- A thumb latch: pressing it down lifts a lock pin out of a clamp's bar, so that the end jaw comes off.
- Datum: the bar's middle and head end; x toward the work, y up.
- Pivot: a 5 mm pin at (−0.5, 16.5), 24 mm long.
- Lock pin: 5 mm, 24 mm long, at (16, 9). It moves straight up 3.6 mm, against springs that reach 19 N together.
- The jaw's foot stands between, 17.2 mm wide. A shell leaves 24.4 mm in all.
- The lock pin is already in place when the latch is pushed on along x.
- The thumb reaches it from above, between x −18 and −7, at y 28. Gloves and glue are likely; the push should stay near 25 N.
- 20,000 a year.

The thumb presses about 12.5 mm behind the pivot, and the lock pin is 16.5 mm in front of it. So 19 N of spring needs 19 × 16.5 / 12.5 = 25 N.

Two arms straddle the foot. The piece is 23.8 mm wide with a 17.6 mm gap, which leaves arms of about 3 mm and 0.2 to 0.3 mm of play on each face. The forces are small, and PA6-GF30 moulds the whole latch in one piece.

Each arm ends in a fork, 5.2 mm high and open toward the work. It slips over the pin as the latch is pushed on. The fork also lets the pin slide along it, since the arm swings in an arc while the pin goes straight up.

The tab is 4 mm thick and joins the arms behind the pivot. Three low ribs across it give a gloved or sticky thumb some hold. The gap opens at the front, so a single side core clears it.

The model, in FreeCAD:

```python
"""Catch. A ribbed tab on two arms, which straddle the foot and fork the ends of the lock pin."""

import math

import FreeCAD as App
import Part
from FreeCAD import Vector

DRAFT = 1
CORE_DRAFT = 0.6
PLAY = 0.2
ARM_W = 20
BAR_H = 19
NOTCH_DEPTH = 3
LOCK_X = 16
BASE_TOP = 28
BASE_TAIL = -18
TAB_T = 4
RIB_XS = (-15, -13, -11)
RIB_D = 1.2
TAB = [(BASE_TAIL + 0.5, BASE_TOP - TAB_T, 1.5), (BASE_TAIL + 0.5, BASE_TOP, 1.5), (-7, BASE_TOP, 2)]
PIN_D = 5
DOWEL_L = 24
PIN_EDGE = 0.5
CATCH_PIVOT = (-0.5, 16.5)
LOCK_Y = BAR_H / 2 - NOTCH_DEPTH + PIN_D / 2
FOOT_SINK = 1.4
CATCH = [*TAB, (20, 22, 2), (20, 3, 2), (8, 3, 4), (-5, 12.5, 4), (-7, BASE_TOP - TAB_T, 1)]
CATCH_GAP = (-8.5, 25)


def inset(height, angle):
    """How far a drafted side moves in over a height."""
    return height * math.tan(math.radians(angle))


def outline(corners, z, shrink):
    """A clockwise wire of lines with rounded corners, moved in by shrink."""
    points = [Vector(x, y, z) for x, y, radius in corners]
    arcs = []
    for i, corner in enumerate(points):
        radius = corners[i][2]
        back = (points[i - 1] - corner).normalize()
        ahead = (points[(i + 1) % len(points)] - corner).normalize()
        half_angle = back.getAngle(ahead) / 2
        inward = (back + ahead).normalize()
        centre = corner + inward * (radius / math.sin(half_angle))
        reach = radius / math.tan(half_angle)
        convex = back.cross(ahead).z > 0
        scale = 1 - shrink / radius if convex else 1 + shrink / radius
        on_arc = (corner + back * reach, centre - inward * radius, corner + ahead * reach)
        arcs.append([centre + (point - centre) * scale for point in on_arc])
    edges = []
    for i, arc in enumerate(arcs):
        edges.append(Part.Arc(*arc).toShape())
        edges.append(Part.LineSegment(arc[2], arcs[(i + 1) % len(arcs)][0]).toShape())
    return Part.Wire(edges)


def slot(x, y, z, length, radius):
    """A slot's wire, with length between the centres of its ends."""
    left, right = x - length / 2, x + length / 2
    a, b = Vector(left, y - radius, z), Vector(right, y - radius, z)
    c, d = Vector(right, y + radius, z), Vector(left, y + radius, z)
    return Part.Wire([
        Part.LineSegment(a, b).toShape(),
        Part.Arc(b, Vector(right + radius, y, z), c).toShape(),
        Part.LineSegment(c, d).toShape(),
        Part.Arc(d, Vector(left - radius, y, z), a).toShape(),
    ])


def catch_core():
    """The gap between the arms, its sides tilted about y as draft for a side core."""
    spare = 2
    back, front = CATCH_GAP
    top = ARM_W / 2 - FOOT_SINK + PLAY
    profile = Part.makePolygon([
        Vector(back, -spare, -spare),
        Vector(back + inset(top + spare, DRAFT), -spare, top),
        Vector(front, -spare, top),
        Vector(front, -spare, -spare),
        Vector(back, -spare, -spare),
    ])
    core = Part.Face(profile).extrude(Vector(0, BASE_TOP + 3 * spare, 0))
    core.rotate(Vector(0, 0, 0), Vector(0, 1, 0), -CORE_DRAFT)
    return core


# Upper half, from the middle plane to the end of one arm
half_w = (DOWEL_L - PLAY) / 2
body = Part.makeLoft(
    [outline(CATCH, 0, 0), outline(CATCH, half_w, inset(half_w, DRAFT))],
    True,
    True,
)
end = max(body.Faces, key=lambda face: face.CenterOfMass.z)
body = body.makeFillet(PIN_EDGE, end.Edges)

rib_l = (ARM_W - 4) / 2
ribs = [
    Part.makeCone(RIB_D / 2, RIB_D / 2 - inset(rib_l, DRAFT), rib_l, Vector(x, BASE_TOP, 0))
    for x in RIB_XS
]

# Gap, pivot holes and forks
hole_l = DOWEL_L / 2
hole_r = (PIN_D + PLAY) / 2
inner_r = hole_r - inset(hole_l, CORE_DRAFT)
pivot = Part.makeCone(inner_r, hole_r, hole_l, Vector(*CATCH_PIVOT, 0))
fork = Part.makeLoft(
    [slot(LOCK_X + 3, LOCK_Y, 0, 10, inner_r), slot(LOCK_X + 3, LOCK_Y, hole_l, 10, hole_r)],
    True,
    True,
)

half = body.multiFuse(ribs).cut(catch_core()).cut(pivot).cut(fork)
result = half.fuse(half.mirror(Vector(0, 0, 0), Vector(0, 0, 1))).removeSplitter()
Part.show(result)
```
